Inside a robot wrist, a short shaft takes the drive from a ring gear to a mitre gear. 200 a year.

All positions run along the shaft from the wrist's centre, in mm. The mitre gear has a Ø10 bore from 48.8 to 58 and a 3 mm cross pin at 55.5; a thrust washer fills the space to 59. A ball bearing 12 × 28 × 8 follows, from 59 to 67. The ring gear, bored Ø10.03 to slide over the last bearing's journal, sits from 82 to 99 on a shim pack of 0.5 that sets its mesh; a slot in its hub drops over a 4 mm cross pin at 86. The last bearing, 10 × 19 × 5, lies from 99 to 104, and the cover's floor at 105.

Between the bearings the shaft passes a Ø23 hole. Peak torque is 11.3 N m, both ways, at up to 400 rpm, in grease.

Bores and bearings set most diameters: 10 mm for the mitre gear, 12 mm for the first bearing, 10 mm for ring gear and second bearing. Free is the shoulder between them. At Ø14.5 it stops the 12 mm bearing on one side and the shims on the other, and it clears the Ø23 hole. It ends at 81.5, so the nominal 0.5 mm pack puts the gear at 82.

Torque goes through cross pins, so the weakest place is the 10 mm section with the 4 mm hole. Its remaining torsion modulus is about 130 mm³, and 11,300 / 130 = 87 N/mm². C45 carries that without heat treatment, since no rolling element runs on the shaft itself.

It is turned in two chuckings, then cross drilled and reamed. Both bearing journals are 0.01 mm over size for a light press fit. The shaft ends at 104, 1 mm short of the cover.

The part in build123d (millimetres):

```python
"""Cross shaft."""

import math
from collections import namedtuple
from functools import cache
from build123d import *

LEAD = 0.5  # lead-in of seats and shafts
GRIP = 0.01
SHIM = 0.5
WAYS = {"+X": Vector(1, 0, 0), "-X": Vector(-1, 0, 0), "+Y": Vector(0, 1, 0), "-Y": Vector(0, -1, 0), "+Z": Vector(0, 0, 1), "-Z": Vector(0, 0, -1)}
MIDDLE = (0, 0)
POINT = math.tan(math.radians(20)) / 2  # length of a 140 degree drill point for each mm of diameter


def both(v, centre=0):
    return centre - v, centre + v


def box_corners(a0, a1, b0, b1):
    return [(a0, b0), (a1, b0), (a1, b1), (a0, b1)]


def spot(axis, level, p):
    """The point at level along an axis; p lies on the other two axes, in the order X, Y, Z."""
    v = list(p[:2])
    v.insert("XYZ".index(axis[-1]), level)
    return Vector(v)


def seat(way, level, p=MIDDLE):
    """A place on a face, with z pointing out of it."""
    return Plane(spot(way, level, p), x_dir=WAYS["+Y" if "X" in way else "+X"], z_dir=WAYS[way]).location


def outline(axis, level, corners, r=0, inset=0):
    """A polygon across an axis, its corners (a, b) or (a, b, radius) rounded, and its sides moved in by inset."""
    points = [Vector(*c[:2]) for c in corners]
    turn = math.copysign(1, sum(p.cross(q).Z for p, q in zip(points, points[1:] + points[:1])))
    bends = []
    for k, p in enumerate(points):
        u, v = (p - points[k - 1]).normalized(), (points[(k + 1) % len(points)] - p).normalized()
        hand, cos = math.copysign(1, u.cross(v).Z), math.sqrt((1 + u.dot(v)) / 2)
        inward = Vector(-(u + v).Y, (u + v).X).normalized()
        p, radius = p + inward * (turn * inset / cos), corners[k][2] if len(corners[k]) > 2 else r
        radius = radius and max(radius - inset * turn * hand, 1)
        run = radius * math.sqrt(1 - cos ** 2) / cos
        bends.append([spot(axis, level, tuple(q)) for q in (p - u * run, p + inward * (hand * radius * (1 / cos - 1)), p + v * run)])
    edges = []
    for before, bend in zip(bends[-1:] + bends, bends):
        edges.append(Edge.make_line(before[2], bend[0]))
        if (bend[0] - bend[2]).length > 1e-6:
            edges.append(Edge.make_three_point_arc(*bend))
    return Face(Wire(edges))


def prism(axis, start, end, corners, r=0, mode=Mode.ADD):
    extrude(outline(axis, start, corners, r), end - start, dir=WAYS["+" + axis], mode=mode)


def revolved(points, mode=Mode.ADD):
    revolve(outline("Y", 0, points), Axis.Z, mode=mode)


Holes = namedtuple("Holes", "way level at d depth kind blind sink cone over pitch", defaults=("drill", False, None, 0, 0, 0))


def reamed(way, level, at, d, depth, blind=True):
    return Holes(way, level, at, d, depth, "ream", blind)


def pilot(h):
    """Diameter and depth of the drill that goes ahead of a tap or reamer."""
    d = {"drill": h.d, "tap": round((h.d - h.pitch) * 20) / 20, "ream": round(h.d - 0.2, 1)}[h.kind]
    return d, h.depth + h.blind * {"drill": 0, "tap": 2 * h.pitch, "ream": 1}[h.kind]


def hole_section(h):
    r, (d, deep) = h.d / 2, pilot(h)
    mouth = [(r, h.over)]
    if h.sink:
        mouth = [(h.sink[0] / 2, h.over), (h.sink[0] / 2, -h.sink[1]), (r, -h.sink[1])]
    elif h.cone or h.kind == "ream":
        wide = h.cone / 2 or r + 0.3
        mouth = [(wide, 0), (r, r - wide)]
    ahead = [(d / 2, -h.depth), (d / 2, -deep)] if deep > h.depth else []
    return [(0, mouth[0][1]), *mouth, (r, -h.depth), *ahead, (0, -deep - h.blind * POINT * d)]


def machine(cuts):
    """Cuts a piece's faces, seats, pockets and holes."""
    for c in cuts.values():
        if isinstance(c, Holes):
            section, at = hole_section(c), c.at
        elif isinstance(c.size, tuple):
            out, (a, b, r) = 1 if "+" in c.way else -1, c.size
            prism(c.way[1], c.level - out * c.depth, c.level + out * c.over, box_corners(*both(a / 2, c.at[0]), *both(b / 2, c.at[1])), r, Mode.SUBTRACT)
            continue
        else:
            r, at = c.size / 2, [c.at]
            mouth = [(r + c.lead, 0), (r, -c.lead)] if c.fit and c.lead else [(r, c.over)]
            section = [(0, mouth[0][1]), *mouth, (r, -c.depth), (0, -c.depth)]
        with Locations(*(seat(c.way, c.level, p) for p in at)):
            add(Solid.revolve(outline("Y", 0, section), 360, Axis.Z), mode=Mode.SUBTRACT)


Round = namedtuple("Round", "start outside inside edge", defaults=((), LEAD))


def contour(start, steps):
    points, z = [], start
    for d, to, *end in steps:
        points += [p for p in ((d / 2, z), ((end or [d])[0] / 2, to)) if p not in points[-1:]]
        z = to
    return points


def round_section(piece):
    """Half the section as (radius, z), with the square outer corners chamfered."""
    end = piece.outside[-1][1]
    points = [Vector(p) for p in contour(piece.start, piece.outside) + contour(piece.start, piece.inside or [(0, end)])[::-1]]
    section = []
    for k, p in enumerate(points):
        u, v = p - points[k - 1], points[(k + 1) % len(points)] - p
        edge = min(piece.edge, 0.4 * u.length, 0.4 * v.length)
        square = p.X > 0 and edge > 0.15 and u.normalized().cross(v.normalized()).Z > 0.999
        section += [p - u.normalized() * edge, p + v.normalized() * edge] if square else [p]
    return [(p.X, p.Y) for p in section]


def turned(piece, cuts={}):
    with BuildPart() as part:
        revolved(round_section(piece))
        machine(cuts)
    return part.part


CROSS_BEARING = (12, 28, 8)
COVER_BEARING = (10, 19, 5)
CROSS_BEARING_ZS = (59, 99)
MITRE_APEX = 40
MITRE_BORE = 10
MITRE_TOE = 8.8
MITRE_PIN_Z = 15.5
J6_RING_SEAT, J6_RING_PIN_Z, J6_RING_PIN_D = 82, 86, 4
CROSS_SHAFT = Round(MITRE_APEX + MITRE_TOE, [(MITRE_BORE, CROSS_BEARING_ZS[0]), (CROSS_BEARING[0] + GRIP, CROSS_BEARING_ZS[0] + CROSS_BEARING[2]), (14.5, J6_RING_SEAT - SHIM),
                                             (COVER_BEARING[0] + GRIP, CROSS_BEARING_ZS[1] + COVER_BEARING[2])], edge=0.3)
CROSS_SHAFT_CUTS = {"mitre pin": reamed("+X", MITRE_BORE / 2, [(0, MITRE_APEX + MITRE_PIN_Z)], 3, MITRE_BORE, False),
                    "ring gear pin": reamed("+X", COVER_BEARING[0] / 2, [(0, J6_RING_PIN_Z)], J6_RING_PIN_D, COVER_BEARING[0], False)}


@cache
def make_cross_shaft():
    return turned(CROSS_SHAFT, CROSS_SHAFT_CUTS)


result = make_cross_shaft()
```
